A gantry's mast slides up and down in four guide blocks, two on each flank. On each side, one part must tie its two blocks to the carriage and allow the mast to be shifted to set the mesh of its rack.

Datum: y = 0 on the mast's middle, towards the carriage; z = 0 midway between the blocks.

- Block centres: y = 0, z = ±75. Each has M10 threads at ±36 mm in y and ±26 mm in z. A block is 97 mm long.
- Carriage: M12 threads at y = 129 and 217, z = ±101. A fixed 20 mm pin at y = 140, z = 0, serves jack screws that push the part along y. The lugs that hold these screws are welded to the part's outer face afterwards, at y = 95 and 185.
- A front plate joins both sides at y = -75, with M8 screws at z = -96, 2 and 100.
- Grease fittings sit between the blocks, near y = -20 on one flank and y = 20 on the other, and need access.
- Each block transmits about 5 kN square to the mast's flank, and up to 18 kN along y.
- A grease distributor begins at y = 317.
- 24 a year.

All interfaces lie in one plane, so this is a flat plate: 16 mm S235, 345 × 242 mm, laser-cut, then drilled and tapped in a jig. Being flat, it fits either side.

The blocks stand 129 mm ahead of the nearest bolts. With its front edge free, half the plate would see 5,000 × 129 / 4,210 = 153 N/mm² at the bolt holes, where the pin's slot cuts it too. It would hold, but bend noticeably. The front edge therefore has three M8 threads, 16 mm deep, and the front plate closes both sides into a box.

For the mesh, the M12 holes are 15 mm, which gives 1.5 mm of shift each way. The bolts' grip against 18 kN is to be tested. The pin runs in a slot 28 mm long, so it never limits that shift, and 21 mm high.

Two upright slots of 44 × 16 mm, at y = -20 and y = 20, open onto the 53 mm gap between the blocks, where the grease fittings are. The first alone would serve one flank only: on the other the fittings at y = 20 would lie 32 mm behind the slot's edge, covered by the plate. With both slots in every plate, it still fits either side.

The model, in CadQuery:

```python
"""Cheek. The brief's z = 0 is z = 792 here; y is the same, and x = 0 is the middle of the plate's thickness."""

import cadquery as cq

COARSE = {4: 0.7, 5: 0.8, 6: 1, 8: 1.25, 10: 1.5, 12: 1.75, 16: 2, 20: 2.5}
CLEAR = {4: 4.5, 5: 5.5, 6: 6.6, 8: 9, 10: 11, 12: 13.5, 16: 17.5, 20: 22.5}


def grid(us, vs):
    return [(u, v) for u in us for v in vs]


def both(value, middle=0):
    return middle - value, middle + value


def row(pitch, count, middle=0):
    return [middle + pitch * (k - (count - 1) / 2) for k in range(count)]


PAD_T = 12
BLOCK_H = 42
BLOCK_HOLES = grid(both(26), both(36))
SHIM_T = 2  # picked at assembly, so that the cheeks do not strain the blocks
MAST = 140
CHEEK_X, CHEEK_T, CHEEK_Y, CHEEK_Z = MAST / 2 + PAD_T + BLOCK_H + SHIM_T, 16, (-75, 270), (673, 915)
MAST_BLOCKS = (717, 867)
CHEEK_BLOCK_SCREWS = [(v, z + u) for z in MAST_BLOCKS for u, v in BLOCK_HOLES]
CHEEK_BOLTS = grid((129, 217), (691, 893))
CHEEK_PIN = (140, 792)
CHEEK_PIN_D = 20
FRONT_SCREWS = grid(both(CHEEK_X + CHEEK_T / 2), row(98, 3, 794))


def tapped(body, plane, points, d, depth):
    """Blind thread; the core hole goes three pitches deeper."""
    return (
        body.copyWorkplane(cq.Workplane(plane))
        .pushPoints(points)
        .hole(d, depth)
        .pushPoints(points)
        .hole(d - COARSE[d], depth + 3 * COARSE[d])
    )


part = (
    cq.Workplane("YZ")
    .pushPoints([(sum(CHEEK_Y) / 2, sum(CHEEK_Z) / 2)])
    .rect(CHEEK_Y[1] - CHEEK_Y[0], CHEEK_Z[1] - CHEEK_Z[0])
    .pushPoints(CHEEK_BLOCK_SCREWS)
    .circle(CLEAR[10] / 2)
    .pushPoints(CHEEK_BOLTS)
    .circle((CLEAR[12] + 1.5) / 2)
    .pushPoints([CHEEK_PIN])
    .slot2D(CHEEK_PIN_D + 8, CHEEK_PIN_D + 1)
    .pushPoints(grid(both(20), CHEEK_PIN[1:]))  # reach to the grease nipples, one slot for each flank
    .slot2D(44, 16, 90)
    .extrude(CHEEK_T / 2, both=True)
)
front = cq.Plane(origin=(0, CHEEK_Y[0], 0), xDir=(1, 0, 0), normal=(0, -1, 0))
part = tapped(part, front, sorted({(0, z) for _, z in FRONT_SCREWS}), 8, 16)

result = part
```
